- A blank sign for each side of a greenhouse machine, on which the customer's name can be put later. It should be large enough to read across an aisle, and easy to exchange.
- It lies flat on a painted aluminium panel 3 mm thick.
- The panel has four holes for M4 screws, 471 x 171 mm apart, with nuts behind.
- Rows of other screw heads above and below leave 219 mm of height, centred within 1 mm on the pattern.
- The air is damp, and the machine is wiped down often. Workers brush past it.
- 100 a year.

This sign carries no load, so surface and size decide it. I cut it by laser from stainless 304, 2 mm thick. It stays bright without paint, so wiping can't wear a coating off, and lettering can be added for each customer.

The plate is 495 x 195 mm. That puts the edge 12 mm outside the screw holes all round, and leaves about 12 mm to the screw heads above and below. The corners have a 4 mm radius, so that they don't catch sleeves.

Four Ø4.5 holes match the panel's pattern. The plate lies on the panel over its whole area, so a push in the middle goes straight through, and no folds or stiffeners are needed. At 1.5 kg it hangs easily on four M4 screws.

CAD program (build123d, mm):

```python
"""Name plate."""

from build123d import *

CLEAR = {2.5: 2.9, 3: 3.4, 4: 4.5, 5: 5.5, 6: 6.6, 8: 9, 10: 11}
NAME_PLATE = (495, 195, 2)
NAME_INSET = 12
DOWN = (Align.CENTER, Align.CENTER, Align.MAX)


def facing(at, normal, x=None):
    """A plane through a point; its x runs along X, or along Y if it faces along X."""
    return Plane(at, x_dir=x or ((0, 1, 0) if abs(normal[0]) > 0.9 else (1, 0, 0)), z_dir=normal)


def level(z, way=1):
    return facing((0, 0, z), (0, 0, way))


def corners(dx, dy, at=(0, 0)):
    return [(at[0] + sx * dx / 2, at[1] + sy * dy / 2) for sx in (-1, 1) for sy in (-1, 1)]


def holes(plane, spots, d, depth, mode=Mode.SUBTRACT):
    """Round holes that run into the plane; with Mode.ADD, bosses."""
    with Locations(*[plane.location * Pos(*s) for s in spots]):
        Cylinder(d / 2, depth, align=DOWN, mode=mode)


def plate(length, width, t, r):
    with BuildSketch() as blank:
        RectangleRounded(length, width, r)
    extrude(blank.sketch, t)


NAME_SCREWS = (NAME_PLATE[0] - 2 * NAME_INSET, NAME_PLATE[1] - 2 * NAME_INSET)

with BuildPart() as sign:
    plate(*NAME_PLATE, 4)
    holes(level(NAME_PLATE[2]), corners(*NAME_SCREWS), CLEAR[4], NAME_PLATE[2])

result = sign.part
```
